This is the stationary half of a one-hand ratchet cable cutter, and also the back plate of its head. Datum: the blade bolt's axis, y up, z = 0 on the face where the moving blade slides. Sizes in mm.

- Holds a 32 mm copper cable against the moving edge, with up to 12.5 kN on the cable.
- Blade bolt: 8 diameter, at the origin.
- Moving handle's pivot pin: 9 diameter, pressed in at (−7.5, −58). It carries up to about 7 kN.
- That handle is 12.5 wide, centred at z = 3.84. It swings 35°, and this part must stop it when open.
- Fixed handle: two 5 mm rivets at (−43.2, −80.0) and (−47.9, −97.4).
- Cover: two M3 screws at (−45.5, −65.2) and (−36.2, −67.7).
- Holding pawl: a 6 × 16 tongue, from 9 outward to 7 inward of (−37, −43), reaching to z = −3.1. It slides 4.3 outward along 220°, and 0.3 inward to follow the moving blade's teeth, and carries half of 5.2 kN.
- A latch nose props near (1, −63).
- Site use, oiled; 30,000 a year.

Hook, base and handle tang are one piece, so the cable's load crosses no joint on its way round the hook. It is 42CrMo4, drop forged with 6° draft, then milled, drilled, hardened to 54 HRC and ground. At 30,000 a year the dies pay.

The body is 9 mm thick. The handle reaches 2.41 mm behind the sliding face, so a 2.61 mm deep pocket clears it by 0.2 mm, and a wall of that pocket stops the opening. The pocket would leave the pivot pin only 6.4 mm of bore. A 14 mm boss on the back extends that to 9.4 mm, and 7 kN then presses with 83 MPa.

The tongue's groove is 3.3 mm deep and 20.6 mm long, and its ends are the pawl's stops. A notch in the lower edge takes the latch.

The cutting edge is an arc of 20 mm radius with a 45° bevel on the back and a 0.15 mm land. A 1 mm recess beside it reduces the face that must be ground and that rubs.

The part in CadQuery (millimetres):

```python
"""Fixed blade."""

import cadquery as cq
from math import acos, atan2, cos, degrees, hypot, radians, sin, tan


def polar(r, angle, about=(0, 0)):
    return about[0] + r * cos(radians(angle)), about[1] + r * sin(radians(angle))


def on(frame, *points):
    """Points (x, y, ...) of a slanted frame, seen from outside it."""
    return [(*(frame * cq.Location((x, y, 0))).toTuple()[0][:2], *rest) for x, y, *rest in points]


PIVOT = (-7.5, -58)
LEVER = cq.Location((*PIVOT, 0), (0, 0, 1), 15.5)  # along the moving handle
SHANK = cq.Location((*PIVOT, 0), (0, 0, 1), -15)  # along the fixed handle
SLIDE = cq.Location((-37, -43, 0), (0, 0, 1), -35)  # at the holding pawl; GUIDE turns 15° further
GUIDE = SLIDE * cq.Location((0, 0, 0), (0, 0, 1), -15)  # the holding pawl draws back along -y, square to its load
RELEASE = 4.3
FOLLOW_UP = 0.3
BASE_T = 9
BLADE_T = 7.6
BLADE_GAP = 0.04
ROOM_W, FLOOR_R = 12.9, 0.5  # the moving handle's room between base and cover
BOSS_D, BOSS_Z = 14, -12  # behind the base, to give the pivot pin a long bore
MID = BLADE_GAP + BLADE_T / 2
RELIEF = ROOM_W / 2 - MID
BOLT_D = 8
PIVOT_D = 9
RIVET_D = 5
SLIP = 0.1
COVER_HOLE = 3.4
RIVETS, COVER_SCREWS = [(-28.8, y) for y in (-30.5, -48.5)], [(x, -16.8) for x in (-34.8, -25.2)]
TONGUE_W, TONGUE_ENDS, GROOVE_R, GROOVE_DEPTH, TONGUE_PLAY = 6, (-9, 7), 1.6, 3.3, 0.2  # the holding pawl's guide
DRAFT = 6
FORGE_STOCK = 1
FIXED_DEPTH = 1
RECESS_SLOPE = 48
EDGE = (45, 0.15)
CROWN = (-18.5, -17.2)
HOOK = (-10, -25.3)
CROWN_R = 32.5
HOOK_R = 20
TANG = [(-36.9, -25, -1.5), (-31.4, -50.5, 4), (-24, -50.5, 4), (-18.5, -25, -1.5)]
FIXED_OUTLINE = [(0, 0, 8.3), (*CROWN, CROWN_R), (-49, -67.5, 2), *on(SHANK, *TANG, (-17.6, -21.3, 2), (-10, -17.5, -5.6)),
                 *on(LEVER, (0, 0, 9.5), (7.4, -7.2, 2), (10, -3.8, 2), (0.5, 0, 9.8)), (*HOOK, -HOOK_R), (-7.5, -7.4, -2)]
FIXED_RECESS = [(-11, 0, 3), (-11.5, 7.4, 3.5), (-17.5, -17.3, 28.8), (-42.2, -9.3, 3), (-33.8, -29.5, 1.5), (*HOOK, -22.3)]
FIXED_EDGE = [(*polar(18.05, 100, HOOK), 2), (*HOOK, HOOK_R), (*polar(18.05, 205, HOOK), 2)]
STOP_X = -8  # the wall on which the spur of the handle's cheek ends the opening
CHEEK_ROOM = [(8, -7, 6), (8, 8, 6), (STOP_X + 6, 19, 6), (STOP_X - 1.5, 9, -1.5), (-9.2, 1.5, 5.8), (-15, -8, 6)]
LATCH_NOTCH = [(6.3, -7, 1.6), (-4, -12.7, 1.6), (7.2, -13.3, 1.6)]  # the latch sits in it past centre


def contour(arcs, grow=0, z=0):
    """The tangents from arc to arc, and the arcs between them."""
    lines = []
    for (x, y, r), (u, v, s) in zip(arcs, arcs[1:] + arcs[:1]):
        normal = degrees(atan2(v - y, u - x) - acos((r - s) / hypot(u - x, v - y)))
        lines.append((polar(r + grow, normal, (x, y)), polar(s + grow, normal, (u, v))))
    outline = cq.Workplane("XY", origin=(0, 0, z)).moveTo(*lines[0][0])
    for (_, end), (start, _) in zip(lines, lines[1:] + lines[:1]):
        outline = outline.lineTo(*end).tangentArcPoint(start, relative=False)
    return outline.close()


def prism(arcs, z, height, taper=0, grow=0):
    """An outline at z, extruded up or down; a taper narrows it."""
    ends = [contour(arcs, grow - abs(h) * tan(radians(taper)), z + h).val() for h in (0, height)]
    return cq.Workplane(obj=cq.Solid.makeLoft(ends, True))


def pocket(arcs, depth):
    return contour(arcs).extrude(-depth).faces("<Z").edges().fillet(FLOOR_R)


def funnel(arcs, face, angle, land):
    """What a bevel takes from a blade: it leaves a land on the outline and opens toward the face at z."""
    return prism(arcs, face, -face, 90 - angle, (abs(face) - land) / tan(radians(angle)))


def groove():
    """The tongue's way in base and cover. Both bear on its right side; the base's ends are its stops."""
    right = (TONGUE_W + SLIP) / 2 - GROOVE_R
    left = right + 2 * GROOVE_R - TONGUE_W - TONGUE_PLAY
    low, high = TONGUE_ENDS[0] - RELEASE + GROOVE_R, TONGUE_ENDS[1] + FOLLOW_UP - GROOVE_R
    return on(GUIDE, *[(x, y, GROOVE_R) for x, y in ((right, low), (right, high), (left, high), (left, low))])


boss = cq.Workplane("XY", origin=(*PIVOT, -BASE_T)).circle(BOSS_D / 2).extrude(BOSS_Z + BASE_T)

blade = (
    prism(FIXED_OUTLINE, 0, -BASE_T, DRAFT)
    .cut(prism(FIXED_RECESS, FORGE_STOCK, -FORGE_STOCK - FIXED_DEPTH, RECESS_SLOPE, FORGE_STOCK))
    .union(boss)
    .edges(cq.selectors.NearestToPointSelector((*PIVOT, -BASE_T)))
    .fillet(FLOOR_R)
    .cut(funnel(FIXED_EDGE, -BASE_T, *EDGE))
    .cut(pocket(on(LEVER, *CHEEK_ROOM), RELIEF))
    .cut(pocket(groove(), GROOVE_DEPTH))
    .cut(contour(on(LEVER, *LATCH_NOTCH)).extrude(BOSS_Z))
)

for places, d in (([(0, 0)], BOLT_D), ([PIVOT], PIVOT_D),
                  (on(SHANK, *RIVETS), RIVET_D + SLIP), (on(SHANK, *COVER_SCREWS), COVER_HOLE)):
    blade = blade.pushPoints(places).hole(d)

result = blade
```
